Four arm roots, six posts and a battery meet at the upper deck of a quadcopter. Taking the frame's centre as datum, with y to the tail, M3 screws enter each arm root on the 45 degree diagonals at 33 mm, and at 52 mm, 7.4 mm to either side. The posts take M3 screws at (±19.2, -89.6), (±24, 108.3) and (±10, 126.7). Two upright camera plates, 2 mm thick at x = ±12, push 2.4 mm tabs up from y = -75.9 to -70.5 and from -88 to -84.5. The battery weighs 15 N, rests on pads covering x = ±27.5 between 28 and 48 mm fore and aft, and is held by a 20 mm strap across the middle. M2 screws in the deck below, at (±12.75, ±51.5), must stay within reach of a driver. At full thrust each arm root pushes up with about 190 N, 60 mm out. Yearly need: 2,000.

Upward pushes of 190 N at four corners call for a stiff sheet, so I choose 2.5 mm carbon-epoxy with 0/90 and ±45 degree plies, drilled and routed. The tabs, 2.4 mm high, stay just below its face.

The strap passes through two slots of 3.6 x 22.6 mm at x = ±29, level with the pads' ends. The waist is 73 mm wide there, which leaves 5.5 mm of plate outside each slot. The windows keep clear of the pads, so these have whole sheet under them.

Four 4.5 mm holes let a driver through to the M2 screws below. The 18 frame screws have 3.4 mm holes, to take up the scatter of arms and posts.

At the nose the plate is forked. The rear camera tabs sit in closed slots 2.1 mm wide; the front ones sit in slots that open into the fork.

The part in FreeCAD (millimetres):

```python
"""Top plate."""

import FreeCAD as App
import Part
from FreeCAD import Vector
from math import cos, radians, sin, tan

ARM_ANGLES = (45, 135, 225, 315)
PLATE_T, CAMERA_T = 2.5, 2
M3_CLEAR = 3.4
M2_CLEAR = 2.2
TOE_SCREW_R = 33
BLOCK_SCREW_R, BLOCK_SCREW_W = 52, 7.4
NOSE_POST, TAIL_POST, BRACKET_POST = (19.2, -89.6), (24, 108.3), (10, 126.7)
CORNER_R = 1.2
WAIST = [(26, -56), (30, -52), (37, -52), (51.5, -37.5), (51.5, -27), (36.3, -11.8),
         (36.3, 11.8), (51.5, 27), (51.5, 37.5), (37, 52), (30, 52), (25.2, 56.8)]
TAIL = [(25.2, 100.5), (28, 103.8), (28, 112.5), (21, 120), (16.8, 135.6), (12, 131.3)]
PRONG = [(16, -96.4), (22.5, -96.4), (26, -92.6)]
TOP_NOSE = [(11, -55.7), (11, -65.3), (5.3, -65.3), (3.5, -67.1), (3.5, -85.5), (6, -88), (13.2, -88), (13.2, -93.6)]
ACCESS_AT, ACCESS_D = (12.75, 51.5), 4.5  # a driver reaches the floor's holes through these
NOSE_HOLE_AT = (16, -60.5)
STRAP_SLOT_X, STRAP_SLOT = 29, (3.6, 22.6)  # for 20 mm battery straps
STACK_WINDOW_X, STACK_WINDOW, STACK_WINDOW_CUT = 14.7, (9.6, 21), 3
ARROW_WINDOW = [(0, 10.3), (10, 18.5), (10, 25.7)]
TAIL_SLOT_AT, TAIL_SLOT, TAIL_SLOT_R = (12.6, 76.7), (10, 26.5), 2
LEAD_WINDOW = [(10.1, 100.7), (12.1, 113.5)]
CAMERA_X = 12
TAB_SLOT_W = CAMERA_T + 0.1
TAB_IN_ARC = 0.3  # a tab reaches this far into the round ends of its slot, where its corners bear
TOP_TAB, FRONT_TAB = (-75.9, -70.5), (-88, -84.5)


def both_sides(*points):
    return [(side * x, y) for x, y in points for side in (1, -1)]


def mirrored(half):
    """A closed outline from its right half."""
    return half + [(-x, y) for x, y in reversed(half) if x]


def on_arms(r, w=0):
    return [(r * cos(radians(a)) - w * sin(radians(a)), r * sin(radians(a)) + w * cos(radians(a))) for a in ARM_ANGLES]


POSTS = both_sides(NOSE_POST, TAIL_POST, BRACKET_POST)
TOE_POSTS = on_arms(TOE_SCREW_R)
BLOCK_SCREWS = on_arms(BLOCK_SCREW_R, BLOCK_SCREW_W) + on_arms(BLOCK_SCREW_R, -BLOCK_SCREW_W)
FRAME_SCREWS = POSTS + TOE_POSTS + BLOCK_SCREWS
ACCESS_HOLES = both_sides(ACCESS_AT, (ACCESS_AT[0], -ACCESS_AT[1]))
TOP_HOLES = {M3_CLEAR: FRAME_SCREWS, M2_CLEAR: both_sides(NOSE_HOLE_AT), ACCESS_D: ACCESS_HOLES}


def rounded_outline(points, radius=CORNER_R):
    corners = [Vector(x, y, 0) for x, y in points]
    arcs = []
    for i, corner in enumerate(corners):
        back = (corners[i - 1] - corner).normalize()
        ahead = (corners[(i + 1) % len(corners)] - corner).normalize()
        half_angle = back.getAngle(ahead) / 2
        setback = radius / tan(half_angle)
        middle = corner + (back + ahead).normalize() * (radius / sin(half_angle) - radius)
        arcs.append((corner + back * setback, middle, corner + ahead * setback))
    edges = []
    for i, (start, middle, end) in enumerate(arcs):
        edges.append(Part.LineSegment(arcs[i - 1][2], start).toShape())
        edges.append(Part.Arc(start, middle, end).toShape())
    return Part.Face(Part.Wire(edges))


def rounded_rectangle(size, radius):
    w, h = size[0] / 2, size[1] / 2
    return rounded_outline(mirrored([(w, -h), (w, h)]), radius)


def cut_corner_window(size, cut):
    w, h = size[0] / 2, size[1] / 2
    return rounded_outline(mirrored([(w - cut, -h), (w, cut - h), (w, h - cut), (w - cut, h)]))


def placed(face, places):
    return [face.translated(Vector(x, y, 0)) for x, y in places]


def tab_slots(*tabs):
    """Round-ended slots for the camera plates' tabs."""
    slots = []
    r = TAB_SLOT_W / 2
    for start, end in tabs:
        h = (end - start) / 2 - TAB_IN_ARC
        slot = Part.Face(Part.Wire([
            Part.LineSegment(Vector(r, -h, 0), Vector(r, h, 0)).toShape(),
            Part.Arc(Vector(r, h, 0), Vector(0, h + r, 0), Vector(-r, h, 0)).toShape(),
            Part.LineSegment(Vector(-r, h, 0), Vector(-r, -h, 0)).toShape(),
            Part.Arc(Vector(-r, -h, 0), Vector(0, -h - r, 0), Vector(r, -h, 0)).toShape(),
        ]))
        slots += placed(slot, both_sides((CAMERA_X, (start + end) / 2)))
    return slots


def top_outline():
    return rounded_outline(mirrored(TOP_NOSE + PRONG + WAIST + TAIL))


def top_windows():
    windows = placed(rounded_rectangle(STRAP_SLOT, CORNER_R), both_sides((STRAP_SLOT_X, 0)))
    windows += placed(cut_corner_window(STACK_WINDOW, STACK_WINDOW_CUT), both_sides((STACK_WINDOW_X, 0)))
    arrow = rounded_outline(mirrored(ARROW_WINDOW))
    windows += [arrow, arrow.rotated(Vector(0, 0, 0), Vector(0, 0, 1), 180)]
    windows += placed(rounded_rectangle(TAIL_SLOT, TAIL_SLOT_R), both_sides(TAIL_SLOT_AT))
    windows.append(rounded_outline(mirrored(LEAD_WINDOW)))
    return windows


def top_slots():
    return tab_slots(TOP_TAB, (FRONT_TAB[0] - 2 * TAB_SLOT_W, FRONT_TAB[1]))


outline = top_outline()
openings = top_windows() + top_slots()
holes = TOP_HOLES
thickness = PLATE_T

plate = outline.extrude(Vector(0, 0, thickness))
cutters = [opening.extrude(Vector(0, 0, thickness)) for opening in openings]
for d, places in holes.items():
    for x, y in places:
        cutters.append(Part.makeCylinder(d / 2, thickness + 2, Vector(x, y, -1)))

result = plate.cut(cutters)
Part.show(result)
```
